Design the link between the shoulder and elbow of a table robot, 1,000 a year, with parallel upright axes 200 mm apart and a 250 N vertical load up to 400 mm from the shoulder. Heights count from the shoulder reducer's output face, which looks up: it has a 45 mm spigot, a 72 mm body, eight M6 threads on a 32 mm circle and a slip hole for a 4 mm dowel at radius 18.5 mm, midway between two threads; the elbow's face looks down at +7 mm, with a 38 mm spigot, a 63 mm body, six M5 on 27 mm and a like dowel hole at radius 15 mm, also midway between two threads. The base's top lies at -18 mm, with a 94 mm well round the shoulder reducer in which screw heads rise to -23 mm, and the outer arm's underside lies at +24 mm; 10 mm stop heads stand on the base (-16.4 to -10.4 mm, 109 mm from the shoulder, 18° either side of straight back) and hang from the outer arm (+15 to +21 mm, 97 mm from the elbow), to be met at 133° and 148.3°, and 5 mm zeroing pins pass at 55 mm from the shoulder and 44 mm from the elbow.

A gravity die casting in A356 suits this ribbed shape at 1,000 a year, and only the top, the joints, the pin holes and the stop faces need machining. The bar is 35 mm high, which leaves 2 mm over the base and 5 mm under the outer arm.

Four pockets open downward, under an 8 mm skin, with 8 mm walls and 7 mm cross ribs. Where they begin, 54 mm from the shoulder, the load bends the arm with 250 × 0.346 = 86 N·m, or about 14 MPa.

Each hub has a 10 mm web, clamped to the reducer by its screws, with a 2.5 mm deep pilot bore and a dowel. The hub bores are 2 mm wider than the reducer bodies, so nothing rubs. A neck reaches down around the shoulder reducer. Wells on the far sides take the screw heads, and recesses there take thin covers.

The flanks taper from radius 50 to 45.3 mm, which puts them on the base's stops at 133°. About 82 mm from the elbow, two upright lands are milled, because the drafted side would meet the stop head on an edge.

CAD program (FreeCAD, mm):

```python
"""Inner arm. The origin lies on the shoulder's axis, 178 mm below the shoulder reducer's output face; x points to the elbow."""

import FreeCAD as App
import Part
from FreeCAD import Vector
import math

LINK = 200
ELBOW_LIMIT = 148.3  # its hard stop
PITCH = {3: 0.5}
CLEAR = {5: 5.5, 6: 6.6}
LEAD = 0.5  # lead-in chamfer
SHORT_THREAD = 7
RUN_OUT = 3
CAST_DRAFT = 2
STOCK = 1.5
ROOM = 2  # across a hub's bore, more than the reducer's body that lies in it
DOWEL_D = 4
DOWEL_PRESS = 3.98
ZERO_D = 5
PANEL_GAP = 0.25
GEAR_20 = dict(body=72, length=38, hub=45, out_circle=32, out_screw=6, out_count=8)
GEAR_17 = dict(flange_t=8, body=63, length=37, hub=38, out_circle=27, out_screw=5, out_count=6)
SEAT_Z = 140
SEAT_CIRCLE = 110
SHOULDER_ZERO = SEAT_CIRCLE / 2
ARM_Z, ARM_TOP, ARM_R1, ARM_R2, ARM_EDGE, ARM_DRAFT = 162, 197, 50, 45.3, 1.5, 1.5
NECK_D, NECK_Z = 79, 157
ARM_SKIN, ARM_WALL, ARM_RIB, ARM_POCKET, ARM_WEB, PILOT_DEPTH = 8, 8, 7, (54, 157), 10, 2.5
LAND_L, LAND_Z, LAND_R, ELBOW_ZERO = 10, 192, 8, 44  # milled lands for the elbow's stop, and the radius of its zero holes
COVER_D, COVER_T, COVER_CIRCLE, WELL_D = 65, 2.5, 53, 44
ARM_ZEROS = [(SHOULDER_ZERO, 0), (LINK - ELBOW_ZERO, 0)]  # with the arm stretched ahead, one pin drops into the base and one rises into the outer arm
SHOULDER_OUT = SEAT_Z + GEAR_20["length"]
ELBOW_STOP = (97, 0)
STOP_HEAD = 10
DECK_Z = 214
ELBOW_Z = DECK_Z + GEAR_17["flange_t"]
ELBOW_OUT = ELBOW_Z - GEAR_17["length"]
FLIP = App.Placement(Vector(0, 0, 0), App.Rotation(Vector(1, 0, 0), 180))


def sin(angle):
    return math.sin(math.radians(angle))


def cos(angle):
    return math.cos(math.radians(angle))


def tan(angle):
    return math.tan(math.radians(angle))


def polar(radius, angle, centre=(0, 0)):
    return centre[0] + radius * cos(angle), centre[1] + radius * sin(angle)


def bolt_circle(diameter, count, start=0, centre=(0, 0)):
    return [polar(diameter / 2, start + 360 * k / count, centre) for k in range(count)]


def output_holes(gear):
    return bolt_circle(gear["out_circle"], gear["out_count"])


def output_dowel(gear):
    return polar(gear["hub"] / 2 - DOWEL_D, 180 / gear["out_count"])


def pos(x, y, z):
    return App.Placement(Vector(x, y, z), App.Rotation())


def at_height(points, z):
    return [pos(x, y, z) for x, y in points]


def tangent(a, radius_a, b, radius_b):
    """Heading of the normal of the left-hand common tangent from circle a to circle b."""
    return math.degrees(math.atan2(b[1] - a[1], b[0] - a[0]) + math.acos((radius_a - radius_b) / math.dist(a, b)))


ARM_FLANK = tangent((0, 0), ARM_R1, (LINK, 0), ARM_R2)
COVER_SCREWS = bolt_circle(COVER_CIRCLE, 3)


def tapped_hole(size, depth):
    """A blind thread with its drilled run-out, from z = 0 down."""
    core = (size - PITCH[size]) / 2
    tip = core * tan(20)
    thread = Part.makeCylinder(size / 2, depth, Vector(0, 0, -depth))
    run_out = Part.makeCylinder(core, RUN_OUT, Vector(0, 0, -depth - RUN_OUT))
    point = Part.makeCone(0, core, tip, Vector(0, 0, -depth - RUN_OUT - tip))
    return thread.multiFuse([run_out, point]).removeSplitter()


def seat(diameter, depth):
    """A bore with a lead-in, from z = 0 down."""
    r = diameter / 2
    lead_in = Part.makeCone(r, r + LEAD, LEAD, Vector(0, 0, -LEAD))
    return Part.makeCylinder(r, depth, Vector(0, 0, -depth)).fuse(lead_in).removeSplitter()


def cut_at(body, places, tool):
    return body.cut([tool.transformed(place.toMatrix()) for place in places])


def tap(body, places, size, depth):
    return cut_at(body, places, tapped_hole(size, depth))


def bore(body, places, diameter, depth):
    return cut_at(body, places, seat(diameter, depth))


def drill(body, places, diameter, depth):
    return cut_at(body, places, Part.makeCylinder(diameter / 2, depth, Vector(0, 0, -depth)))


def arc(a, b, c, z=0):
    return Part.Arc(Vector(*a, z), Vector(*b, z), Vector(*c, z)).toShape()


def line(a, b, z=0):
    return Part.LineSegment(Vector(*a, z), Vector(*b, z)).toShape()


def rounded(centres, radius, z):
    """Outline around equal circles, whose centres run counterclockwise."""
    corners = []
    for k, centre in enumerate(centres):
        before, after = centres[k - 1], centres[(k + 1) % len(centres)]
        start = math.degrees(math.atan2(centre[1] - before[1], centre[0] - before[0])) - 90
        end = math.degrees(math.atan2(after[1] - centre[1], after[0] - centre[0])) - 90
        turn = (end - start) % 360
        corners.append([polar(radius, start + turn * part, centre) for part in (0, 0.5, 1)])
    edges = []
    for k, corner in enumerate(corners):
        edges.append(arc(*corner, z))
        edges.append(line(corner[2], corners[(k + 1) % len(corners)][0], z))
    return Part.Wire(edges)


def egg(rear, front, inset=0):
    """Two circles (x, radius) and their tangents."""
    (x0, r0), (x1, r1) = rear, front
    angle = tangent((x0, 0), r0, (x1, 0), r1)
    a, b = (polar(r0 - inset, side * angle, (x0, 0)) for side in (1, -1))
    c, d = (polar(r1 - inset, side * angle, (x1, 0)) for side in (-1, 1))
    return Part.Wire([
        arc(a, (x0 - r0 + inset, 0), b),
        line(b, c),
        arc(c, (x1 + r1 - inset, 0), d),
        line(d, a),
    ])


def arm_outline(z, inset=0):
    outline = egg((0, ARM_R1), (LINK, ARM_R2), inset + max(z - ARM_Z - ARM_EDGE, 0) * tan(ARM_DRAFT))
    return outline.translated(Vector(0, 0, z))


def stop_lands():
    """The two ends of the cutter's path at each flank, where the elbow's stop screw meets it."""
    head = polar(ELBOW_STOP[0], ELBOW_LIMIT, (LINK, 0))
    middle = polar(LAND_R - STOP_HEAD / 2, ARM_FLANK, head)
    ends = [polar(LAND_L / 2, ARM_FLANK + turn, middle) for turn in (90, -90)]
    return [ends, [(x, -y) for x, y in ends[::-1]]]


def arm_pockets():
    """The four pockets between the arm's ribs, with drafted walls and rounded corners."""
    corner = 7
    top = ARM_TOP - ARM_SKIN
    slope = (ARM_R2 - ARM_R1) / LINK
    middle = sum(ARM_POCKET) / 2
    pockets = []
    for x0, x1 in ((ARM_POCKET[0], middle - ARM_RIB / 2), (middle + ARM_RIB / 2, ARM_POCKET[1])):
        left, right = x0 + corner, x1 - corner
        low = ARM_RIB / 2 + corner
        high = [(x, ARM_R1 + slope * x - ARM_WALL - corner * math.hypot(1, slope)) for x in (right, left)]
        centres = [(left, low), (right, low)] + high
        pocket = Part.makeLoft([rounded(centres, corner, ARM_Z),
                                rounded(centres, corner - (top - ARM_Z) * tan(CAST_DRAFT), top)], True, True)
        pocket = pocket.makeFillet(3, [e for e in pocket.Edges if e.CenterOfMass.z > top - 0.01])
        pockets += [pocket, pocket.mirror(Vector(0, 0, 0), Vector(0, 1, 0))]
    return pockets


def arm_casting():
    """The inner arm's cast form: a bar with four ribbed pockets underneath, a neck at the shoulder, square edges at the stop's lands, and stock on its top."""
    outlines = [arm_outline(ARM_Z, 1), arm_outline(ARM_Z + ARM_EDGE), arm_outline(ARM_TOP - ARM_EDGE), arm_outline(ARM_TOP + STOCK, ARM_EDGE + STOCK)]
    edges = Part.makeLoft([arm_outline(ARM_TOP - ARM_EDGE), arm_outline(ARM_TOP + STOCK)], True, True)
    length = LAND_L + LAND_R
    x = LINK + ELBOW_STOP[0] * cos(ELBOW_LIMIT)
    edges = edges.common(Part.makeBox(length, LINK, 4 * ARM_EDGE, Vector(x - length / 2, -LINK / 2, ARM_TOP - 2 * ARM_EDGE)))
    arm = Part.makeLoft(outlines, True, True).fuse(edges).removeSplitter()
    arm = arm.cut(arm_pockets())
    neck = Part.makeCone(NECK_D / 2 - 0.2, NECK_D / 2, ARM_Z - NECK_Z, Vector(0, 0, NECK_Z))
    return arm.fuse(neck).removeSplitter()


def arm_hubs():
    """Each hub's reducer, its output face (z into the arm), and how far the arm reaches behind and beyond that face."""
    return [(GEAR_20, pos(0, 0, SHOULDER_OUT), SHOULDER_OUT - NECK_Z, ARM_TOP - SHOULDER_OUT),
            (GEAR_17, pos(LINK, 0, ELBOW_OUT) * FLIP, ARM_TOP - ELBOW_OUT, ELBOW_OUT - ARM_Z)]


arm = arm_casting()
arm = arm.cut(Part.makeBox(2 * LINK, LINK, 2 * STOCK, Vector(-LINK / 2, -LINK / 2, ARM_TOP)))
for gear, face, behind, beyond in arm_hubs():
    arm = drill(arm, [face * pos(0, 0, -PILOT_DEPTH)], gear["body"] + ROOM, behind)
    arm = bore(arm, [face * pos(0, 0, -PILOT_DEPTH) * FLIP], gear["hub"], PILOT_DEPTH)
    arm = drill(arm, [face * pos(0, 0, beyond)], COVER_D + 2 * PANEL_GAP, COVER_T)
    arm = drill(arm, [face * pos(0, 0, beyond)], WELL_D, beyond - ARM_WEB)
    arm = drill(arm, [face * place for place in at_height(output_holes(gear), ARM_WEB)], CLEAR[gear["out_screw"]], ARM_WEB)
    arm = drill(arm, [face * pos(*output_dowel(gear), ARM_WEB)], DOWEL_PRESS, ARM_WEB)
    arm = tap(arm, [face * place for place in at_height(COVER_SCREWS, beyond - COVER_T)], 3, SHORT_THREAD)
arm = drill(arm, at_height(ARM_ZEROS, ARM_TOP), ZERO_D, ARM_TOP - ARM_Z)
lands = [Part.Face(rounded(ends, LAND_R, LAND_Z)).extrude(Vector(0, 0, ARM_TOP - LAND_Z)) for ends in stop_lands()]
arm = arm.cut(lands)

result = arm.removeSplitter()
Part.show(result)
```
